This is the stiff core of a prosthetic hand's index finger, which pinches against a thumb.

Datum: the knuckle axis, x forward, y toward the back of the hand.

- A bush 7.53 mm in diameter on the axis; the finger is pressed on it.
- A cross sleeve 4.47 mm in diameter at (13.2, -9.2), with an M3 screw through it, ties the finger to a driven hub.
- The hub lies against one face. A side plate lies 5 mm from the hub, on the other side.
- The fingertip's centre is at (69.2, -51.3). The pinch is 45 N, pushing the tip forward and up at 50 degrees to x.
- When the hand is forced open, up to 150 N act there in the same direction.
- Objects up to 85 mm must fit between finger and thumb.
- A soft cover is stretched over it and must not slip off.
- Keep it light; 600 a year.

All the loads lie in one plane, so a flat blade on edge carries them with little mass. I cut it by laser from 3.42 mm 6061-T6, which fits between hub and side plate, and ream both holes in a jig so that their spacing holds.

A straight bar to the fingertip would fill the space where an object sits. The outline instead runs forward and turns down in two bends, which leaves the palm side hollow and gives the soft cover something to hook behind.

The blade is about 13 mm deep before the first bend, 11.8 mm just past it and 9 mm at the second. At 150 N the section just past the first bend is worst: 150 × 50 mm on 3.42 × 11.8² / 6 = 79 mm³ is about 95 MPa, well under this alloy's yield.

The cross sleeve sits 16.1 mm from the axis, so it then carries 150 × 86 / 16.1 = 800 N, a pressure of 52 MPa in its hole.

The model, in build123d:

```python
"""Index finger."""

from math import asin, atan2, cos, degrees, hypot, radians, sin
from build123d import *

def polar(radius, angle, centre=(0, 0)):
    return (centre[0] + radius * cos(radians(angle)), centre[1] + radius * sin(radians(angle)))


CORE_T = 3.42
FINGER_CRANK = (13.2, -9.2)
PIN_D = 4.5
BUSH_D = 7.5
FINGER_ROOT = [(0, 0, 6.3), (1.5, -7.3, 3), (15.5, -9.5, 5)]
FINGER_END = [(26, -22, -10), (38.6, -16.4, -3), (59.3, -37, -3), (69.2, -51.3, 2.5), (66.5, -31.6, 3), (43.3, -4.4, 3)]
INDEX_CORE = FINGER_ROOT + FINGER_END


def belt(circles):
    """The lines and arcs of a belt round circles: (start, end) or (start, middle, end)."""
    ways = []
    for (x0, y0, r0), (x1, y1, r1) in zip(circles, [*circles[1:], circles[0]]):
        ways.append(degrees(atan2(y1 - y0, x1 - x0) - asin((r1 - r0) / hypot(x1 - x0, y1 - y0))))
    runs = []
    for k, (x, y, r) in enumerate(circles):
        before, after, (nx, ny, nr) = ways[k - 1], ways[k], circles[(k + 1) % len(circles)]
        sweep = (after - before) % 360 if r > 0 else -((before - after) % 360)
        if r:
            runs.append(tuple(polar(r, before + sweep * part - 90, (x, y)) for part in (0, 0.5, 1)))
        runs.append((polar(r, after - 90, (x, y)), polar(nr, after - 90, (nx, ny))))
    return runs


def sketch(runs):
    with BuildSketch() as shape:
        make_face([Edge.make_line(*run) if len(run) == 2 else Edge.make_three_point_arc(*run) for run in runs])
    return shape.sketch


def outline(circles, grown=0):
    return sketch(belt([(x, y, r + grown) for x, y, r in circles]))


UP = (Align.CENTER, Align.CENTER, Align.MIN)


def layer(shape, z0, z1, mode=Mode.ADD):
    extrude(Pos(0, 0, z0) * shape, amount=z1 - z0, dir=(0, 0, 1), mode=mode)


def holes(points, d, z0=-60, z1=60):
    with Locations(*[(x, y, z0) for x, y in points]):
        Cylinder(d / 2, z1 - z0, align=UP, mode=Mode.SUBTRACT)


with BuildPart() as piece:
    layer(outline(INDEX_CORE), 0, CORE_T)
    holes([(0, 0)], BUSH_D)
    holes([FINGER_CRANK], PIN_D)

result = piece.part
```
